Design the upper half of a small clamp that hangs a spray tube under a plate on a crop-spraying drone.

- The tube is 12 mm in diameter and level, with its axis 16 mm below the plate.
- The plate is 3 mm thick, with M4 clearance holes 12 mm either side of the tube's axis.
- A lower clamp half, 12 mm deep from the tube's axis, has M4 clearance holes in the same two places.
- Along the tube there are 25 mm free between a hose fitting and a bend.
- Tube, nozzle, fittings and the liquid inside weigh about 0.12 kg and shake with an engine at up to 98 Hz.
- The tube must come off without disturbing this half.
- Pesticide and petrol splash. 300 a year.

The plate's screws come from above and the lower half's from below, on the same two lines. One M4 thread right through on each line serves both. The body is 15.5 mm deep there. An M4 x 10 through the plate enters 7 mm, and an M4 x 20 through the lower half enters 7.5 mm, which leaves 1 mm between their tips. Taking out the lower screws frees the tube while this half stays on the plate.

It is a block 36 mm wide and 12 mm along the tube, which fits the 25 mm between fitting and bend. The seat is bored to 12 mm. The split face stops 0.5 mm short of the tube's axis, so the halves close on the tube before they meet.

At 300 a year I mill it from 6061-T6. It is tumbled and anodised with the threads masked.

The part in FreeCAD (millimetres):

```python
"""Lance saddle."""

import math

import FreeCAD as App
import Part
from FreeCAD import Vector

CLAMP_GAP = 1
LANCE_D = 12
GRIP = (36, 16, 12)
GRIP_BOLT = 12


def rod(d, start, end):
    """A round bar, or a hole, between two points of the part in hand."""
    way = end - start
    return Part.makeCylinder(d / 2, way.Length, start, way)


def both(v):
    return -v, v


def clamp_outline(size, seat):
    """Half a clamp about the tube's axis, z; its screws run along y."""
    x, top, low = size[0] / 2, size[1], CLAMP_GAP / 2
    r = 2
    m = r * (1 - math.sqrt(0.5))
    s = math.sqrt((seat / 2) ** 2 - low ** 2)
    outline = [
        Part.LineSegment(Vector(s, low, 0), Vector(x, low, 0)),
        Part.LineSegment(Vector(x, low, 0), Vector(x, top - r, 0)),
        Part.Arc(Vector(x, top - r, 0), Vector(x - m, top - m, 0), Vector(x - r, top, 0)),
        Part.LineSegment(Vector(x - r, top, 0), Vector(r - x, top, 0)),
        Part.Arc(Vector(r - x, top, 0), Vector(m - x, top - m, 0), Vector(-x, top - r, 0)),
        Part.LineSegment(Vector(-x, top - r, 0), Vector(-x, low, 0)),
        Part.LineSegment(Vector(-x, low, 0), Vector(-s, low, 0)),
        Part.Arc(Vector(-s, low, 0), Vector(0, seat / 2, 0), Vector(s, low, 0)),
    ]
    return Part.Face(Part.Wire([c.toShape() for c in outline]))


size = GRIP
seat = LANCE_D
d = 4
places = both(GRIP_BOLT)

half = clamp_outline(size, seat).extrude(Vector(0, 0, size[2]))
half.translate(Vector(0, 0, -size[2] / 2))
for x in places:
    half = half.cut(rod(d, Vector(x, 0, 0), Vector(x, size[1], 0)))

result = half
Part.show(result)
```
